This piece closes the top of a drone's pod beneath the wing and ties the wing to the pod's two cross walls. Measured aft from the hatch opening's rear edge and up from the pod's seam, the walls stand at 47 to 50 and 286 to 289 mm with tops at 44, a 6 mm firewall with its top at 60 ends the pod (220 to 200 mm wide) at 368, a spruce longeron lies inside each side from 8 below the seam to 20 above it and ends at 291, and the wing's flat underside lies at 50 mm over the front M5 bolts (61 aft, 45 each side) and 56 over the rear ones (276 aft, 45 each side); a tank 150 by 110 mm, centred at 149, must lift out, an 18 by 58 mm cable collar under the wing drops in at 37, and the 1.25 mm hatch needs a 2 mm foam seal under its rear edge. At 4 g each front bolt pulls up with about 400 N, outdoors from -20 to 45 °C; 40 a year.

The piece has to be a skin, a wing seat and a bolt carrier at once. Powder-printed PA12 makes all three as one part, undercuts included.

- **Load path:** a 3 mm beam lies against each cross wall and is bonded to it. The front beam's glue face is about 190 × 22 mm, so 800 N gives 0.2 MPa. The bolts stand 11 mm behind that face, so 8.8 N m also peels it, with about 0.6 MPa at its edge: still under the 1 MPa or more that plywood's plies hold. Bosses 17 mm across join the beams and take M5 inserts in 6 mm holes.
- **Seat:** a 2 mm deck follows the wing's underside with a 0.08 mm gap. Its top is cut flat at 64 mm, so from 353 mm aft its underside stays at 62 mm: if that went on along the wing, the deck would thin to 0.7 mm. Over the firewall, from 362 to 368 mm, the underside comes down to 60.2 mm and is bonded there. Otherwise the deck would pass 3.3 mm above the firewall, and a slot about 140 mm wide would stand open from the engine's side into the pod.
- **Openings:** one of 191 × 146 mm lets the tank out between the bolts. A slot of 21 × 61 mm passes the cables, and a third opening gives access to the firewall's nuts.
- **Skin:** 1.25 mm, thickened to about 3 mm at the sides near the firewall.
- **Front lip:** it reaches 11 mm under the hatch, 1.4 mm below its inner face, and so squeezes the foam.

The part in build123d (millimetres):

```python
"""Wing saddle. Top of the pod under the wing. Its two beams are bonded to the bulkheads and take the wing bolts.

x runs aft and z up. The hatch opening's rear edge is at x = -71, the pod's seam at z = 358.
"""

import math
from build123d import *

BOND = 0.18  # glue line
SEAT = 0.08  # between curved faces that are bolted together
RIB_T = 3
CENTRE_SKIN = 0.5
NOSE_R, NOSE_LAP, SKIN_START = 10, 12, 2  # the leading edge's legs and the skins' front edges, from the end of the nose radius
CHIN_SLOPE, CHIN_R, KINK_R, WALL_R, WALL_SHORT = 10, 25, 12, 1.4, 2.5
WING_TOP = [(30, 26, 19, 30), (17, 48, 28, 60), (8, 72, 41, 120), (1, 114, 62, 250)]  # slope of a flat, its end at root and tip, the radius behind it
BACK_SLOPE, BACK_R, REAR_SLOPE, RIB_TAIL = -4.5, 250, -8.5, 36  # the top's last two flats; how far the centre ribs pass the box
HINGE_HALF = 9  # half the thickness of wing, tailplane and fins at their rear wall
FLANK = 0.028  # slope of their flat flanks
HINGE_GAP = 10
FLAP_CHORD = 60
EDGE_HALF = 1.25
WING_X = -65
WING_Z = 424
ROOT_BOX = 300
COLLAR_X = 31
COLLAR_L = 58
COLLAR_W = 18
WING_BOLTS_X = (-10, 205)
WING_BOLT_Y = 45
NOSE_X, NOSE_Z, NOSE_JOINT, FULL_X, HATCH_END, TAPER_X, POD_END = -708, 278, -560, -395, -71, 220, 297
BELLY_Z, SEAM_Z, TOP_Z, POD_HALF, END_HALF, POD_CORNER, POD_DRAFT = 236, 358, 447, 110, 100, 36, 3
POD_WALL = 1.25
BULKHEAD_TOP = 402
FIREWALL_T = 6
FUEL_WALLS_X = (-24, 215)
LONGERON_TOP = 378
LIP_L = 11
SEAL_GAP = 1.4
UP, DOWN = (Align.CENTER, Align.CENTER, Align.MIN), (Align.CENTER, Align.CENTER, Align.MAX)
CUT = Mode.SUBTRACT
SIDES = (-1, 1)  # left, right


def sin(a):
    return math.sin(math.radians(a))


def cos(a):
    return math.cos(math.radians(a))


def tan(a):
    return math.tan(math.radians(a))


def across(y, x=0):
    """A rib's plane at y: u runs aft from x, v up."""
    return Plane((x, y, 0), x_dir=(1, 0, 0), z_dir=(0, -1, 0))


def outline(runs):
    """A face inside a closed chain of runs: two points are a line, three an arc, four a Bezier curve."""
    kinds = {2: Edge.make_line, 3: Edge.make_three_point_arc, 4: Edge.make_bezier}
    return Face(Wire([kinds[len(run)](*run) for run in runs]))


def headings(line):
    return [Vector(b[0] - a[0], b[1] - a[1]).normalized() for a, b in zip(line, line[1:])]


def inward(heading):
    return Vector(heading.Y, -heading.X)


def set_in(line, inset):
    """The line that lies inset further in."""
    ways, rows = headings(line), []
    for (x, z, r), a, b in zip(line, ways[:1] + ways, ways + ways[-1:]):
        shift = (inward(a) + inward(b)) * inset / (1 + a.dot(b))
        rows.append((x + shift.X, z + shift.Y, r and max(r + inset * math.copysign(1, a.cross(b).Z), 0)))
    return rows


def rolled(line):
    """The flats and arcs along a line."""
    ways, runs, here = headings(line), [], Vector(line[0][:2])
    for (x, z, r), a, b in zip(line[1:], ways, ways[1:]):
        reach = math.copysign(r, -a.cross(b).Z)
        centre = Vector(x, z) - a * r * tan(a.get_angle(b) / 2) + inward(a) * reach
        arc = [centre - inward(way) * reach for way in (a, (a + b).normalized(), b)]
        runs += [[here, arc[0]]] + [arc] * bool(r)
        here = arc[-1]
    return runs + [[here, Vector(line[-1][:2])]]


def meet(a, slope_a, b, slope_b):
    """Where the flats through two points cross."""
    x = (b[1] - a[1] + a[0] * tan(slope_a) - b[0] * tan(slope_b)) / (tan(slope_a) - tan(slope_b))
    return x, a[1] + (x - a[0]) * tan(slope_a)


def behind_nose(slope, along):
    """A point of the flat that leaves the nose at this slope: above the chord if it rises."""
    return NOSE_R * (1 - abs(sin(slope))) + along * cos(slope), math.copysign(NOSE_R * cos(slope), slope) + along * sin(slope), 0


class Foil:
    """A section of flats and rolled corners with its nose at the origin. Share: how far out along the wing's taper; without it the section is symmetric."""

    def __init__(self, box, skin, share=None, sweep=0):
        self.box, self.skin, self.lap, self.sweep = box, skin, skin + BOND, sweep
        self.flank = math.degrees(math.atan(FLANK * cos(sweep)))
        self.chin = meet(behind_nose(-CHIN_SLOPE, 0), -CHIN_SLOPE, (box, -HINGE_HALF), self.flank) + (CHIN_R,)
        self.rise, self.top = CHIN_SLOPE, [(self.chin[0], -self.chin[1], CHIN_R)]
        if share is not None:
            self.rise, self.top = WING_TOP[0][0], [behind_nose(WING_TOP[0][0], 0)]
            for slope, root, tip, r in WING_TOP:
                x = root + (tip - root) * share
                self.top.append((x, self.top[-1][1] + (x - self.top[-1][0]) * tan(slope), r))
            self.top = self.top[1:] + [meet(self.top[-1], BACK_SLOPE, (box, HINGE_HALF), REAR_SLOPE) + (BACK_R,)]
        self.nose = meet(behind_nose(self.rise, 0), self.rise, self.chin, -CHIN_SLOPE) + (NOSE_R,)

    def wall(self, ahead=0):
        """Foot and top of the rear wall, or of a wall ahead of it."""
        x, (a, b, _) = self.box - ahead, self.top[-1]
        return (x, -HINGE_HALF - ahead * tan(self.flank), WALL_R), (x, HINGE_HALF + ahead * (b - HINGE_HALF) / (self.box - a), WALL_R)

    def closed(self, under, over, inset=0, long=1, fat=1):
        """The face inside the section, whose rear the corners under and over give."""
        middle = (under[0][0], 0, 0)
        runs = rolled(set_in([middle, *under, self.chin, self.nose, *self.top, *over, middle], inset))
        return outline([[(p.X * long, p.Y * fat) for p in run] for run in [[runs[-1][0], runs[0][1]], *runs[1:-1]]])

    def inside(self, wall=0, **how):
        """A rib's outline, or the room within a spigot's wall."""
        foot, top = self.wall(self.lap)
        return self.closed([foot], [top], self.lap + wall, **how)

    def whole(self, **how):
        """The outside, carried on to the trailing edge of the control surface."""
        edge = self.box + (HINGE_GAP + FLAP_CHORD) / cos(self.sweep)
        return self.closed([(edge, -EDGE_HALF, 0), (self.box, -HINGE_HALF, 0)], [(self.box, HINGE_HALF, 0), (edge, EDGE_HALF, 0)], **how)

    def upper_rear(self):
        return [self.wall()[1], (self.box, WALL_SHORT - HINGE_HALF, 0)]

    def lower_rear(self):
        return [(self.box - self.lap, HINGE_HALF - WALL_SHORT, 0), self.wall(self.lap)[0]]

    def nose_line(self, leg=NOSE_LAP):
        return set_in([behind_nose(-CHIN_SLOPE, leg), self.nose, behind_nose(self.rise, leg)], -self.lap)

    def line(self, side):
        """The outside of the upper skin (1), the lower (-1), or the leading edge (0), which laps over both. The rear wall is two flanges, lapped."""
        if side > 0:
            return [behind_nose(self.rise, SKIN_START), *self.top, *self.upper_rear()]
        return [*self.lower_rear(), self.chin, behind_nose(-CHIN_SLOPE, SKIN_START)] if side else self.nose_line()

    def band(self, side):
        outer, inner = rolled(self.line(side)), rolled(set_in(self.line(side), self.skin))
        return outline([*outer, [outer[-1][-1], inner[-1][-1]], *[run[::-1] for run in inner[::-1]], [inner[0][0], outer[0][0]]])

    def on_skin(self, side, x, y):
        """The plane of a skin at a point of the plan."""
        line = self.line(side)
        (a, b), way = next((row[:2], way) for row, after, way in zip(line, line[1:], headings(line)) if (row[0] - x) * (after[0] - x) < 0)
        return Plane((x, y, b + (x - a) * way.Y / way.X), x_dir=(way.X, 0, way.Y), z_dir=(-way.Y, 0, way.X))


class CentreFoil(Foil):
    """It has no control surface: its skins run on, and lap at the trailing edge."""

    def edge(self, side):
        half = self.skin + BOND / 2
        return [(self.box + (HINGE_HALF - half) / tan(-REAR_SLOPE), side * half, KINK_R), (self.box + HINGE_GAP + FLAP_CHORD, side * half, 0)]

    def upper_rear(self):
        return self.edge(1)

    def lower_rear(self):
        return [*self.edge(-1)[::-1], (self.box, -HINGE_HALF, KINK_R)]

    def inside(self):
        x, half = self.box + RIB_TAIL, HINGE_HALF + RIB_TAIL * tan(REAR_SLOPE)
        return self.closed([(x, -half, 0), self.lower_rear()[-1]], [(x, half, 0)], self.lap)

    def seat(self):
        """The faces that saddle."""
        runs = rolled(set_in(self.nose_line(NOSE_LAP + 0.5), -SEAT))
        return [self.closed(self.lower_rear(), self.upper_rear(), -SEAT), outline([*runs, [runs[-1][-1], runs[0][0]]])]


CENTRE_FOIL = CentreFoil(ROOT_BOX, CENTRE_SKIN, 0)


def straight_body(y0, y1, face):
    return Solid.extrude(across(y0) * face, (0, y1 - y0, 0))


def pod_station(x, inset=0):
    """Half width, belly, seam and top of the pod at x."""
    def swell(until, power):
        run = min((x - NOSE_X - inset) / (until - NOSE_X - inset), 1)
        return (1 - (1 - run) ** power) ** (1 / power)
    taper = (POD_HALF - END_HALF) * (max(x - TAPER_X, 0) / (POD_END - TAPER_X)) ** 2
    return ((POD_HALF - inset) * swell(FULL_X, 2) - taper, NOSE_Z - (NOSE_Z - BELLY_Z - inset) * swell(NOSE_JOINT - 5, 2),
            NOSE_Z + (SEAM_Z - NOSE_Z) * swell(NOSE_JOINT - 5, 1.5), NOSE_Z + (TOP_Z - NOSE_Z - inset) * swell(FULL_X, 1.9))


def hull(half, belly, seam, top, inset=0, side=0, skirt=0):
    """A section with flat belly, round bilges, drafted sides and an elliptic top; or only what lies above (side 1) or below the seam (-1)."""
    r = POD_CORNER * math.tanh(0.8 * (half + inset) / POD_CORNER) - inset if half > 20 else 0.7 * half
    flat = half - (seam - belly) * tan(POD_DRAFT) - r * tan(45 - POD_DRAFT / 2)
    bilge = [(flat + r * sin(a), belly + r - r * cos(a)) for a in (0, 45, 90 - POD_DRAFT)]
    lower = [bilge, [bilge[-1], (half, seam)]]
    upper = [[(half, seam), (half, seam + 0.55 * (top - seam)), (0.55 * half, top), (0, top)]]
    lip = (half + skirt * tan(POD_DRAFT), seam - side * skirt)
    right = {0: lower + upper, -1: lower + [[(half, seam), lip]] * bool(skirt), 1: [[lip, (half, seam)]] * bool(skirt) + upper}[side]
    left = [[(-y, z) for y, z in run[::-1]] for run in right[::-1]]
    roof = [[right[-1][-1], left[0][0]]] if side < 0 else []
    return outline(right + roof + left + [[left[-1][-1], right[0][0]]])


def pod_section(x, inset=0, **how):
    return Plane.YZ.offset(x) * hull(*pod_station(x, inset), inset, **how)


def pod_body(x0, x1, inset=0, **how):
    """The pod between two stations: lofted where it tapers, straight between."""
    ends = [x0, *(x for x in (FULL_X, TAPER_X) if x0 < x < x1), x1]
    with BuildPart() as body:
        for a, b in zip(ends, ends[1:]):
            if a >= FULL_X and b <= TAPER_X:
                extrude(pod_section(a, inset, **how), amount=b - a, dir=(1, 0, 0))
            else:
                loft([pod_section(a + (b - a) * k / 5, inset, **how) for k in range(6)])
    return body.part


WING = Pos(WING_X, 0, WING_Z)
WING_BOLTS = [(x, s * WING_BOLT_Y) for x in WING_BOLTS_X for s in SIDES]


def wing_seat(y0, y1):
    return [WING * straight_body(y0, y1, face) for face in CENTRE_FOIL.seat()]


deck = WING * straight_body(-130, 130, CENTRE_FOIL.closed(CENTRE_FOIL.lower_rear(), CENTRE_FOIL.upper_rear(), -2.1))
with BuildPart() as doubler:  # behind the longerons it stiffens the sides up to the firewall
    with Locations((TAPER_X + 1, 0, SEAM_Z - 5)):
        Box(POD_END - FIREWALL_T - BOND - TAPER_X - 1, 3 * POD_HALF, 45, align=(Align.MIN, Align.CENTER, Align.MIN))
    add(pod_body(TAPER_X, POD_END, POD_WALL + 1.8, side=1, skirt=8), mode=CUT)
with BuildPart() as room:
    add(pod_body(HATCH_END - 1, POD_END + 1, POD_WALL, side=1, skirt=2))
    add(deck, mode=CUT)
    add(doubler.part, mode=CUT)
    for x in (FUEL_WALLS_X[0] + RIB_T + BOND + 1.5, FUEL_WALLS_X[1] - BOND - 1.5):
        with Locations((x, 0, BULKHEAD_TOP - 22)):
            Box(3, 3 * POD_HALF, 60, align=UP, mode=CUT)  # beam
    for x, y in WING_BOLTS:
        with Locations((x, y, BULKHEAD_TOP - 10)):
            Cylinder(8.5, 40, align=UP, mode=CUT)
    with Locations((HATCH_END, 0, WING_Z - 3.5)):
        Box(40, 300, 10, align=UP, mode=CUT)  # closes the top ahead of the wing's nose
    for x, z in ((POD_END - 15, WING_Z - 4), (POD_END - FIREWALL_T, WING_Z - 6 + BOND)):
        with Locations((x, 0, z)):
            Box(40, 300, 10, align=(Align.MIN, Align.CENTER, Align.MIN), mode=CUT)  # keeps the deck's rear 2 thick, and brings it down on the firewall
with BuildPart() as lip:  # lies under the hatch's rear edge, and turns rain out over the top
    add(pod_body(HATCH_END - LIP_L, HATCH_END - 0.3, POD_WALL + SEAL_GAP, side=1))
    add(pod_body(HATCH_END - LIP_L - 1, HATCH_END - 1.8, 2 * POD_WALL + SEAL_GAP + 0.3, side=1), mode=CUT)
    with BuildPart():
        add(pod_body(HATCH_END - 0.4, HATCH_END + 2, POD_WALL / 2, side=1))
        with Locations((HATCH_END, 0, WING_Z - 3)):
            Box(10, 300, 100, align=UP, mode=CUT)
    with BuildPart(mode=CUT):
        add(pod_body(HATCH_END - 2, HATCH_END + 3, POD_WALL + 3.5, side=1))
        with Locations((HATCH_END, 0, WING_Z - 3.5)):
            Box(20, 300, 100, align=UP, mode=CUT)
    with Locations((HATCH_END, 0, LONGERON_TOP + 1)):
        Box(40, 300, 100, align=DOWN, mode=CUT)
with BuildPart() as saddle:
    add(pod_body(HATCH_END, POD_END, side=1))
    add(room.part, mode=CUT)
    add(wing_seat(-140, 140), mode=CUT)
    with Locations((0, 0, WING_Z - 2)):
        Box(800, 400, 100, align=UP, mode=CUT)
    add(lip.part)
    with BuildSketch(Plane.XY.offset(BULKHEAD_TOP - 10)):
        with Locations((sum(WING_BOLTS_X) / 2 - 1, 0)):
            RectangleRounded(191, 146, 12)  # the tank lifts out here
        with Locations(((FUEL_WALLS_X[1] + POD_END) / 2 - 2, 0)):
            RectangleRounded(54, 110, 12)  # way to the firewall's nuts
        with Locations((WING_X + COLLAR_X - 1, 0)):
            RectangleRounded(COLLAR_W + 3, COLLAR_L + 3, 6)
    extrude(amount=40, mode=CUT)
    with Locations(*[(x, y, BULKHEAD_TOP) for x, y in WING_BOLTS]):
        Cylinder(3, 60, mode=CUT)

result = saddle.part
```
